Design the link that nods between the cheeks of a robot's fork and carries the last reducer. From the wrist centre: the fork's slot is 98 wide and ends 140 behind. On the far side a reducer's output, 58 across with eight M5 on 38, faces the link at 36; a 4 mm dowel stands 4 out of it, 19 behind the centre. On the near side a bearing trunnion enters with a 50 mm spigot to 29 from the centre; its collar seats at 47, with six M4 on 58. In front, the last reducer's flange (84 across, twelve M3 on 76) seats at 93, with its 68 mm body reaching 31 back. Output, spigot and body each carry an O-ring that seals in the link's bore. A 6 mm gauge pin through the near cheek, 37 ahead of the centre and 37 above it, finds this joint's zero; the last joint's is gauged from below, between a 6 mm hole 75 ahead and one in the tool flange. Two mitre gears, 32 across, mesh at the centre in soft grease that must not leak and can be changed. The link turns 120 degrees each way with 74 N m at peak, and carries 10 kg. Every gram counts at the arm's end. 150 a year.

Low weight and a closed grease room suggest a hollow aluminium casting. It is A356, sand-cast round a T-shaped core, hardened to T6 and bored from three sides.

With solid ends the barrel would be 35 mm thick between the 50 mm bore and the outside, and the part would weigh 2.6 kg. So a core of its own leaves a pocket in each end of the barrel, 33 deep between the radii 40 and 54, round the 240 degrees away from the nose. The two take off 0.45 kg, which leaves 2.2 kg, and clear every bore, screw and port.

The barrel is 120 across and 94 wide, 2 mm clear of each cheek. The nose is 94 across and takes the last reducer's flange in an 11 mm recess. Behind it a 42 mm passage lets that reducer go in with its gear on, with 5 mm to spare all round.

The near bore, 50 mm, runs to 27 beyond the centre. The 9 mm floor left there is clamped to the output by eight M5 screws of class 12.9 from inside, on hardened washers 10 across: at 8 kN each, about 60 % of their proof load, and friction 0.15 they pass 8 x 8 x 0.15 x 19 = 180 N m. A dowel's slot clocks the joint.

M10 x 1 ports above and below fill and drain the grease.

The part in build123d (millimetres):

```python
"""Wrist body."""

import math
from collections import namedtuple
from functools import cache
from types import SimpleNamespace
from build123d import *

class Sizes(SimpleNamespace):
    """The catalogue sizes of a bought unit."""


STOCK = 3  # on the nose's face and the walls of the cored bores; the barrel's ends and the bores' floors have 2
DRAFT = 1.5
LEAD = 0.5  # chamfer at bores and spigots
WRIST_PIN = (4, 10, 4)
SLOT_PLAY = 0.05
SLOT_FLOAT = 1
ZERO_D = 6
ZERO_DEPTH = 10
ZERO_SHALLOW = 5
PITCH = {3: 0.5, 4: 0.7, 5: 0.8, 6: 1, 8: 1.25, 10: 1.5, 12: 1.75, 16: 2}
TAP_DRILL = {3: 2.5, 4: 3.3, 5: 4.2, 6: 5, 8: 6.8, 10: 8.5, 12: 10.2, 16: 14}
CLEAR = {3: 3.4, 4: 4.5, 5: 5.5, 6: 6.6, 8: 9, 10: 11, 12: 13.5, 16: 17.5}
PLUG_M = 10
PLUG_PITCH = 1
J5_SW = Sizes(name="strain wave reducer, flat unit 20, 80 to 1, 34 N m", grams=850, flat=True, od=94, flange=7, pcd=84, n=12, m=4, body=72, back=7, front=9, out_d=58, out=22, out_pcd=38, out_n=8, out_m=5, shaft=14, bore=0, ratio=80, pin=(19, 0))
J6_SW = Sizes(name="strain wave reducer, shaft unit 17, 80 to 1, 22 N m", grams=950, flat=False, od=84, flange=7, pcd=76, n=12, m=3, body=68, back=31, front=17, out_d=62, out=20, out_pcd=53, out_n=8, out_m=4, shaft=14, bore=0, ratio=80, pin=(26.5, 180))
J5_SEAT = 58
J5_ZERO_AT = (-37, 37)
J6_ZERO_X = (-75, -118)
WRIST_R, WRIST_HALF, NOSE_D, WRIST_FRONT, J6_SEAT = 60, 47, 94, -104, -93
WRIST_BORE, WRIST_FLOOR, WRIST_PASSAGE = 50, 27, 42
TRUNNION_PCD = 58
WRIST_PLUG_SINK = 4
END_POCKET = (40, 54, 14, 120)  # left as cast: inner and outer radius, floor from the barrel's middle, reach each way from +x in degrees
WAYS = {"+X": (1, 0, 0), "-X": (-1, 0, 0), "+Y": (0, 1, 0), "-Y": (0, -1, 0), "+Z": (0, 0, 1), "-Z": (0, 0, -1)}
ON_AXIS = ((0, 0),)
CUT = Mode.SUBTRACT
Holes = namedtuple("Holes", "spots d depth kind sink fine lead", defaults=("clear", None, 0, 0))  # kind: clear, blind, tap, tap through, ream, ream all (down to the drill's cone), ream through; sink: a counterbore (across, high) above the plane; fine: a fine pitch; lead: a chamfer
Seat = namedtuple("Seat", "spots d rise lead", defaults=(0,))  # a round recess, face or bore with its floor on the plane
Flat = namedtuple("Flat", "spots long wide rise corner", defaults=(0,))  # a rectangular one
Slot = namedtuple("Slot", "spots long wide depth lead")  # a round-ended slot below the plane, along its x
BLIND = ("blind", "tap", "ream", "ream all")


def polar(r, angle, about=(0, 0)):
    return about[0] + r * math.cos(math.radians(angle)), about[1] + r * math.sin(math.radians(angle))


def ring(pcd, count, start=0, about=(0, 0)):
    return [polar(pcd / 2, start + 360 * k / count, about) for k in range(count)]


def on(way, level, points=ON_AXIS):
    """Planes at that level which look along way. Points are (y, z), (x, z) or (x, y)."""
    k = "XYZ".index(way[1])
    return [Plane((*p[:k], level, *p[k:]), x_dir=(1, 0, 0) if k else (0, 1, 0), z_dir=WAYS[way]) for p in points]


def radial(way, level, point, about=(0, 0)):
    """A plane as from on(), whose x points away from about."""
    spot, centre = on(way, level, [point, about])
    return Plane(spot.origin, x_dir=spot.origin - centre.origin, z_dir=spot.z_dir)


def across(axis, level):
    return {"X": Plane.YZ.offset(level), "Y": Plane.XZ.offset(-level), "Z": Plane.XY.offset(level)}[axis]


def outline(points):
    """A closed sketch through corners (u, v), or (u, v, radius)."""
    if sum(a[0] * b[1] - a[1] * b[0] for a, b in zip(points, [*points[1:], points[0]])) < 0:
        points = points[::-1]
    with BuildSketch() as shape:
        Polygon(*[p[:2] for p in points], align=None)
        for u, v, radius in (p for p in points if len(p) > 2 and p[2]):
            fillet(shape.vertices().sort_by_distance((u, v, 0))[0], radius)
    return shape.sketch


def discs(d, points=ON_AXIS):
    with BuildSketch() as shape:
        with Locations(*points):
            Circle(d / 2)
    return shape.sketch


def tiles(long, wide, corner=0, points=ON_AXIS):
    with BuildSketch() as shape:
        with Locations(*points):
            RectangleRounded(long, wide, corner) if corner else Rectangle(long, wide)
    return shape.sketch


def slots(long, wide, points=ON_AXIS, angle=0):
    with BuildSketch() as shape:
        with Locations(*points):
            SlotOverall(long, wide, rotation=angle)
    return shape.sketch


def prism(axis, sketch, start, end, mode=Mode.ADD, taper=0):
    """Extrudes the sketch along an axis, or along the normal of a plane."""
    plane, way = (across(axis, start), Vector(WAYS["+" + axis])) if isinstance(axis, str) else (axis.offset(start), axis.z_dir)
    extrude(plane * sketch, amount=abs(end - start), dir=way * math.copysign(1, end - start), taper=taper, mode=mode)


def rod(axis, d, start, end, points=ON_AXIS, mode=Mode.ADD):
    prism(axis, discs(d, points), start, end, mode)


def spun(profile):
    """A solid of revolution about z; the profile is (radius, height), or (radius, height, fillet)."""
    with BuildPart() as solid:
        revolve(Plane.XZ * outline(profile), Axis.Z)
    return solid.part


def turned(axis, profile, points=ON_AXIS, mode=Mode.ADD):
    add([spot * spun(profile) for spot in on("+" + axis, 0, points)], mode=mode)


def pitch_of(holes):
    return holes.fine or PITCH[holes.d]


def drill_depth(holes):
    """A blind thread is drilled three pitches deeper, a reamed hole 2 mm."""
    return holes.depth + (3 * pitch_of(holes) if holes.kind == "tap" else 2 if holes.kind == "ream" else 0)


def drill_size(holes):
    if holes.kind.startswith("tap"):
        return holes.d - holes.fine if holes.fine else TAP_DRILL[holes.d]
    return round(holes.d, 1) - 0.25 if holes.kind.startswith("ream") else holes.d


def pin_slots(spots, pin):
    """Slots that slip over the dowels' free ends. Each points at what centres the joint, so its dowel only clocks it."""
    return Slot(spots, pin[0] + SLOT_FLOAT, pin[0] + SLOT_PLAY, pin[2] + 0.5, LEAD)


def plug_holes(spots, depth, face=0):
    """Ports for grease plugs; face: the depth of a spot face for the copper ring."""
    return Holes(spots, PLUG_M, depth, "tap through", (20, face) if face else None, PLUG_PITCH)


def cutter(feature):
    """The room that a machined feature takes."""
    if isinstance(feature, Flat):
        with BuildPart() as room:
            prism("Z", tiles(feature.long, feature.wide, feature.corner), 0, feature.rise)
        return room.part
    if isinstance(feature, Slot):
        with BuildPart() as room:
            prism("Z", slots(feature.long, feature.wide), 0, -feature.depth)
            prism("Z", slots(feature.long + 2 * feature.lead, feature.wide + 2 * feature.lead), 0, -feature.lead, taper=45)
        return room.part
    r = feature.d / 2
    if isinstance(feature, Seat):
        mouth = [(r, feature.rise - feature.lead), (r + feature.lead, feature.rise)] if feature.lead else [(r, feature.rise)]
        return spun([(0, 0), (r, 0), *mouth, (0, feature.rise)])
    mouth = [(r, 0), (feature.sink[0] / 2, 0), (feature.sink[0] / 2, feature.sink[1]), (0, feature.sink[1])] if feature.sink else dict.fromkeys([(r, -feature.lead), (r + feature.lead, 0), (0, 0)])
    if feature.kind in BLIND:
        core, deep = drill_size(feature) / 2, drill_depth(feature)
        bottom = dict.fromkeys([(core, -deep), (core, -feature.depth), (r, -feature.depth)])
        return spun([(0, -deep - 0.6 * core), *bottom, *mouth])
    return spun([(0, -feature.depth), (r, -feature.depth), *mouth])


def machine(features):
    """Cuts a table of machined features, one after the other."""
    for feature in features.values():
        room = cutter(feature)
        add([spot * room for spot in feature.spots], mode=CUT)


def case_points(unit, about=(0, 0)):
    return ring(unit.pcd, unit.n, 0, about)


J5_OUT_Y = J5_SEAT - J5_SW.out
WRIST_CUTS = {
    "far face": Seat(on("+Y", WRIST_HALF), 2 * WRIST_R + 6, STOCK + 1),
    "output pilot": Seat(on("+Y", J5_OUT_Y), J5_SW.out_d, WRIST_HALF - J5_OUT_Y, LEAD),
    "output screws": Holes(on("+Y", J5_OUT_Y, ring(J5_SW.out_pcd, J5_SW.out_n, 22.5)), CLEAR[5], J5_OUT_Y - WRIST_FLOOR),
    "output pin": pin_slots([radial("+Y", J5_OUT_Y, polar(*J5_SW.pin))], WRIST_PIN),
    "near face": Seat(on("-Y", -WRIST_HALF), 2 * WRIST_R + 6, STOCK + 1),
    "trunnion bore": Seat(on("-Y", WRIST_FLOOR), WRIST_BORE, WRIST_HALF + WRIST_FLOOR, LEAD),
    "trunnion screws": Holes(on("-Y", -WRIST_HALF, ring(TRUNNION_PCD, 6, 30)), 4, 10, "tap"),
    "J5 zero hole": Holes(on("-Y", -WRIST_HALF, [J5_ZERO_AT]), ZERO_D, ZERO_DEPTH, "ream"),
    "J6 zero hole": Holes(on("-Z", -NOSE_D / 2, [(J6_ZERO_X[0], 0)]), ZERO_D, ZERO_SHALLOW, "ream"),
    **{f"{port} plug": plug_holes(on(way, side * (WRIST_R - WRIST_PLUG_SINK)), WRIST_R - WRIST_PLUG_SINK - WRIST_BORE / 2 + 1, WRIST_PLUG_SINK + 1) for port, way, side in (("fill", "+Z", 1), ("drain", "-Z", -1))},
    "nose": Seat(on("-X", WRIST_FRONT), NOSE_D + 6, STOCK),
    "J6 flange recess": Seat(on("-X", J6_SEAT), J6_SW.od + 1, J6_SEAT - WRIST_FRONT),
    "J6 pilot": Seat(on("-X", J6_SEAT + J6_SW.back + 1), J6_SW.body, J6_SW.back + 1, LEAD),
    "J6 case screws": Holes(on("-X", J6_SEAT, case_points(J6_SW)), 3, 8, "tap"),
}


@cache
def wrist_outside():
    half = WRIST_HALF + 2
    with BuildPart() as body:
        turned("Y", [(0, -half), (WRIST_R, -half, 5), (WRIST_R, half, 5), (0, half)])
        turned("X", [(0, WRIST_FRONT - STOCK), (NOSE_D / 2, WRIST_FRONT - STOCK), (NOSE_D / 2 - 0.5, -20), (0, -20)])
    return body.part


@cache
def wrist_room():
    """The T-shaped core, and one for the pocket in each end of the barrel"""
    inner, outer, floor, reach = END_POCKET
    mouth = WRIST_HALF + STOCK
    lean = (mouth - floor) * math.tan(math.radians(DRAFT))
    nose_side = outline([(0, 0), polar(2 * WRIST_R, reach), polar(2 * WRIST_R, -reach)])
    with BuildPart() as room:
        for side in (-1, 1):  # before the T, which the nose's side would cut
            turned("Y", [(inner, side * mouth), (outer, side * mouth), (outer - lean, side * floor, 4), (inner + lean, side * floor, 4)])
            prism("Y", nose_side, side * (floor - 1), side * (mouth + 1), CUT, DRAFT)
        rod("Y", WRIST_BORE - 2 * STOCK, -WRIST_HALF - STOCK, WRIST_FLOOR - 2)
        rod("X", J6_SW.body - 2 * STOCK, WRIST_FRONT - STOCK, J6_SEAT + J6_SW.back - 1)
        rod("X", WRIST_PASSAGE, J6_SEAT, 0)
    return room.part


with BuildPart() as wrist:
    add(wrist_outside())
    add(wrist_room(), mode=CUT)
    machine(WRIST_CUTS)

result = wrist.part
```
